Model makers lay strip along this loose guide to cut it at 45 or 60 degrees off square, within half a degree, on a small bench chopper whose blade stands square to a straight fence 2 mm high. The guide lies on a PVC cutting mat that ends 50 mm from the blade and, flush with it, a painted deck that reaches 81 mm from the blade, with one edge against the fence and its 45° corner, taken as sharp, parked 3.5 mm from the blade; a swivelling clamp holds it, turning on an axis 57 mm from the blade and 7 mm behind the fence face, with a toe 5.5 mm wide that bears 17 mm from the axis and sits level on something 2.66 mm thick. It gets slid, turned over and clamped thousands of times in a dry room, and 3,000 a year don't justify a press tool.

Both angles are cut into the ends of one flat plate, so there is nothing to set: a trapezium with a 78 mm edge for the fence and 30 mm deep. Turned over, it presents the other angle to the blade. The 60° edge is about 35 mm long, so a 0.1 mm cutting error costs only 0.2°.

The plate is 2.66 mm DC01 steel, which suits the clamp and stands 0.66 mm above the fence, so the toe bears on the guide alone. Laser cutting needs no tool.

Two windows leave a 7 mm rim. The 9 mm bar between them stands where the toe lands with the clamp swung about 43°; there the toe reaches past the rim. With the guide turned over, the bar stands 8 mm nearer the blade; the clamp is then swung to about 55°, where the toe lies wholly on the rim. Corners are rounded by 0.8 mm for the fingers. Laser cutting leaves the edges round both faces sharp enough to nick fingers and score the deck, so the guides are tumbled before plating until these edges, the windows' too, are broken by about 0.15 mm. Strip 0.25 mm thick then still meets 0.1 mm of upright edge; a break as deep as the strip would let it creep under the guide. Black zinc is used because paint would wear off under the toe and on the deck.

The model, in CadQuery:

```python
"""Mitre guide, with its 45° end toward the blade.

The origin is the outer end of the edge that lies on the fence, taken as sharp, 81.5 mm from the blade;
x runs toward the blade, y away from the fence, and z = 0 lies on the deck.
"""

from math import radians, tan
import cadquery as cq

GUIDE_L, GUIDE_W, GUIDE_T, GUIDE_RIM, GUIDE_R = 78, 30, 2.66, 7, 0.8
EDGE_BREAK = 0.15  # tumbled before plating; thin strip must still bear on the upright edge
MITRE_ANGLES = (60, 45)
MITRE_BAR = (30.5, 39.5)
angles = MITRE_ANGLES
bar = MITRE_BAR

left, right = (GUIDE_W / tan(radians(a)) for a in angles)
outline = [(0, 0), (GUIDE_L, 0), (GUIDE_L - right, GUIDE_W), (left, GUIDE_W)]

plate = cq.Workplane("XY").polyline(outline).close().extrude(GUIDE_T)
windows = (
    cq.Workplane("XY")
    .polyline(outline)
    .close()
    .offset2D(-GUIDE_RIM)
    .extrude(GUIDE_T)
    .cut(
        cq.Workplane("XY")
        .box(bar[1] - bar[0], GUIDE_W, GUIDE_T, centered=False)
        .translate((bar[0], 0, 0))
    )
)
body = plate.cut(windows).edges("|Z").fillet(GUIDE_R)
body = body.faces("|Z").edges().chamfer(EDGE_BREAK)

result = body
```
